A prosthetic knee is joined to the thigh socket by this adapter, which a standard receiver grips with four screws: it expects a four-sided pyramid 17.4 mm across flats at the top, faces at 15 degrees, standing 12.7 above a dome of R29.5. Measured from the knee's flat top, there is a slot below it 14.1 wide, 34 long and 6.5 deep, with corners of R3.3, along which the adapter must slide 5 mm fore and aft, and an M10 bolt comes up through the slot to 12.8 above that face. The heel's proof load is 2,240 N, 30 mm ahead of the adapter's axis and 50 to the side; sweat reaches it, weight counts, and 800 are made a year.

All the wearer's weight goes through a neck about 13 mm across the flats with an M10 thread inside, which leaves 1.5 mm of wall in the middle of each face. That calls for hardened steel, and sweat for stainless: 420, quenched and tempered.

Dome, neck and the pyramid's corners are round, so the piece is turned first and the four faces are milled after. A radius of 4 mm runs each face into the dome, where a sharp corner would start a crack.

The key underneath is 14 x 29 x 6. It stops the adapter from turning and leaves 5 mm of travel in the 34 mm slot. The bolt passes the key with clearance and grips only above it, so it pulls the dome's rim down on the flat. Hollows 3.5 deep on both sides of the key save weight and leave a rim with a flat 3.8 wide to stand on.

CAD program (build123d, mm):

```python
"""Pyramid."""

import math
from build123d import *

LEAD = 0.4
KEY_W = 14
KEY_L = 29
KEY_H = 6
KEY_R = 3.3
BOLT_SLOT = 10.5
DOME_D, DOME_RIM, DOME_R, DOME_TOP, DOME_TOP_D = 42.6, 1.6, 29.5, 8.1, 24.6
PYRAMID_H, PYRAMID_AF, PYRAMID_ANGLE, PYRAMID_D, NECK_D, NECK_Z, NECK_R = 20.8, 17.4, 15, 21.4, 17.2, 10, 4
PYRAMID_BAND, PYRAMID_EDGE = 4, 0.8  # its corners are turned straight this far down, and chamfered on top
HOLLOW_D, HOLLOW_DEEP = 34, 3.5  # the dome is hollow on both sides of its key
POINT = math.tan(math.radians(31))  # rise of a drill's point over its radius


def turn(p, angle):
    c, s = math.cos(math.radians(angle)), math.sin(math.radians(angle))
    return p[0] * c - p[1] * s, p[0] * s + p[1] * c


def plus(p, q):
    return p[0] + q[0], p[1] + q[1]


def minus(p, q):
    return p[0] - q[0], p[1] - q[1]


def heading(p):
    return math.degrees(math.atan2(p[1], p[0]))


def outline(*places):
    """A face through places listed anticlockwise: corners (u, v) and rounded corners (u, v, radius)."""
    places = [(*p, 0, 0)[:4] for p in places]
    runs = []
    for p, q in zip(places, places[1:] + places[:1]):
        way = heading(minus(q, p)) - math.degrees(math.asin((q[3] - p[3]) / math.dist(p[:2], q[:2])))
        runs.append([plus(p, turn((0, -p[3]), way)), plus(q, turn((0, -q[3]), way)), way])
    for p, before, after in zip(places, runs[-1:] + runs, runs):
        back = p[2] * abs(math.tan(math.radians(after[2] - before[2]) / 2))
        before[1], after[0] = minus(before[1], turn((back, 0), before[2])), plus(after[0], turn((back, 0), after[2]))
    with BuildSketch() as sketch:
        with BuildLine():
            for run, after in zip(runs, runs[1:] + runs):
                if math.dist(run[0], run[1]) > 1e-6:
                    Line(run[0], run[1])
                if math.dist(run[1], after[0]) > 1e-6:
                    TangentArc(run[1], after[0], tangent=turn((1, 0), run[2]))
        make_face()
    return sketch.face()


def side(x, face):
    """A (y, z) outline on the plane at x."""
    return Plane.YZ.offset(x) * face


def spun(*places):
    """The solid that an (r, z) outline sweeps about z."""
    with BuildPart() as solid:
        revolve(Plane.XZ * outline(*places), Axis.Z)
    return solid.part


def drilling(*steps, lead=LEAD):
    """A stepped hole along z from a chamfered mouth at 0; each step (diameter, depth) ends in a drill's point."""
    places = [(0, -1), (steps[0][0] / 2 + lead, -1), (steps[0][0] / 2 + lead, 0), (steps[0][0] / 2, lead)]
    for (d, depth), (following, _) in zip(steps, [*steps[1:], (0, 0)]):
        places += [(d / 2, depth), (following / 2, depth + (d - following) / 2 * POINT)]
    return spun(*places)


def pyramid_outline():
    """The turned shape above the knee's flat top, which is z = 0: rim, spherical dome, neck, cone and band."""
    rim, top = DOME_D / 2, DOME_TOP_D / 2
    chord = minus((top, DOME_TOP), (rim, DOME_RIM))
    half = math.hypot(*chord) / 2
    corner = plus((rim, DOME_RIM), turn((half, -half ** 2 / math.sqrt(DOME_R ** 2 - half ** 2)), heading(chord)))
    return [(rim, 0, 0.5), (rim, DOME_RIM), (*corner, DOME_R), (top, DOME_TOP), (NECK_D / 2, NECK_Z, NECK_R),
            (PYRAMID_D / 2, PYRAMID_H - PYRAMID_BAND), (PYRAMID_D / 2, PYRAMID_H - PYRAMID_EDGE), (PYRAMID_D / 2 - PYRAMID_EDGE, PYRAMID_H)]


def pyramid_face():
    """What is cut away on one of the pyramid's four sides."""
    floor, far = DOME_TOP + 0.1, DOME_D / 2
    slope = math.tan(math.radians(PYRAMID_ANGLE))
    return outline((far, floor), (far, PYRAMID_H + 1), (PYRAMID_AF / 2 + slope, PYRAMID_H + 1), (PYRAMID_AF / 2 - slope * (PYRAMID_H - floor), floor, NECK_R))


def dome_hollows():
    with BuildSketch() as hollows:
        Circle(HOLLOW_D / 2)
        Rectangle(KEY_W, DOME_D, mode=Mode.SUBTRACT)
        fillet(hollows.vertices().filter_by(lambda v: abs(v.X) < KEY_W), KEY_R)
    return hollows.sketch


with BuildPart() as pyramid:
    add(spun((0, 0), *pyramid_outline(), (0, PYRAMID_H)))
    for quarter in range(4):
        extrude(Rot(0, 0, 90 * quarter) * side(0, pyramid_face()), DOME_D / 2, both=True, mode=Mode.SUBTRACT)
    with BuildSketch():
        RectangleRounded(KEY_W, KEY_L, KEY_R)
    extrude(amount=-KEY_H)
    chamfer(pyramid.edges().group_by(Axis.Z)[0], LEAD)
    extrude(dome_hollows(), HOLLOW_DEEP, dir=(0, 0, 1), mode=Mode.SUBTRACT)
    # M10 through, with clearance in the key
    add(Pos(0, 0, -KEY_H) * drilling((BOLT_SLOT, KEY_H), (10, KEY_H + PYRAMID_H)), mode=Mode.SUBTRACT)
    add(Pos(0, 0, PYRAMID_H) * Rot(180, 0, 0) * drilling((10, 1), lead=2 * LEAD), mode=Mode.SUBTRACT)

result = pyramid.part
```
